- Where the cable leaves the top of a pool robot, this piece keeps it from kinking as the robot turns and as people haul on it.
- Datum: a flat seat on the shell, 49 mm across; z up.
- The cable is 12 mm thick and passes a 17 mm hole in the seat. The shell is 3 mm thick.
- Below the shell, two jaws 8 mm high close on whatever surrounds the cable, to a bore of 15 mm. That grip holds boot and cable together.
- Two flush screw heads lie in the seat, 14.5 mm from the axis. They should be hidden.
- Pull on the cable: 100 N, from any side.
- The top may stand up to 120 mm above the seat.
- Sun and chlorinated water, 0 to 45 °C.
- 20,000 a year.

The boot must be soft at its top, firm at its foot and tough enough for the jaws. TPU does all three.

Its tail is 17 mm across and 12 mm long: 3 mm in the shell, 8 mm in the jaws and 1 mm over. The jaws close on it by 0.9 mm a side. The first 0.4 mm takes up the bore's play round the cable, and the other 0.5 mm presses the tail into the cable's soft jacket, so it needs no other fixing.

The foot spreads to 41 mm, which covers the screw heads and props the boot against a sideways pull. A ring-shaped hollow inside the foot keeps its walls to 3 to 4 mm. Above the hollow, where the foot runs into the neck, the boot is still 8 mm thick: that place cools last and may sink a little.

Above, the neck has seven grooves. The wall left under them thins from 3.5 mm at the lowest to 2.1 mm at the highest, so the bend spreads along the neck. The whole stands 83.5 mm high.

The bore is 12 mm at its waist and 12.9 mm at both ends. Two cores can then draw out along the cable, while the mould's halves part sideways for the grooves.

The part in build123d (millimetres):

```python
"""Cable boot."""

from build123d import *

CABLE_D, BOOT_H = 12, 83.5
TAIL_D, TAIL_L, BOOT_WAIST = 17, 12, 33  # the boot's bore is narrowest at its waist
BOOT_GROOVES, GROOVE_FIRST, GROOVE_PITCH = 7, 44.5, 5.15


def face(points, plane=Plane.XZ):
    """A flat outline through (a, b), or (a, b, corner radius)."""
    clockwise = sum(p[0] * q[1] - p[1] * q[0] for p, q in zip(points, [*points[1:], points[0]])) < 0
    shape = Face(Wire.make_polygon([(p[0], p[1], 0) for p in (points[::-1] if clockwise else points)]))
    for a, b, *radius in points:
        if radius:
            shape = shape.fillet_2d(radius[0], [shape.vertices().sort_by_distance((a, b, 0))[0]])
    return plane * (shape if shape.normal_at().Z > 0 else -shape)


neck, collar = 41.5, BOOT_H - 4.6
with BuildPart() as boot:
    with BuildSketch(Plane.XZ):
        with BuildLine():
            Spline((20.4, 0), (20.35, 6), (20.1, 12), (19.3, 19), (16.4, 30), (13, 38), (11.4, neck))
            Polyline((11.4, neck), (10.1, collar), (11.2, collar), (11.7, collar + 1.1), (11.1, collar + 2.3), (11.7, collar + 3.5), (11.2, BOOT_H), (CABLE_D / 2 + 0.45, BOOT_H),
                     (CABLE_D / 2, BOOT_WAIST), (CABLE_D / 2 + 0.45, -TAIL_L), (TAIL_D / 2 - 0.6, -TAIL_L), (TAIL_D / 2 - 0.15, 1 - TAIL_L), (TAIL_D / 2, 0), (9.4, 0), (9.8, 31), (11.8, 31), (16, 18), (17, 0), (20.4, 0))
        make_face()
        for k in range(BOOT_GROOVES):
            z = GROOVE_FIRST + k * GROOVE_PITCH
            r = 11.4 - 1.3 * (z - neck) / (collar - neck)
            add(face([(r - 1.7, z - 0.45), (r + 1, z - 0.7), (r + 1, z + 0.7), (r - 1.7, z + 0.45)], Plane.XY), mode=Mode.SUBTRACT)
    revolve(axis=Axis.Z)

result = boot.part
```
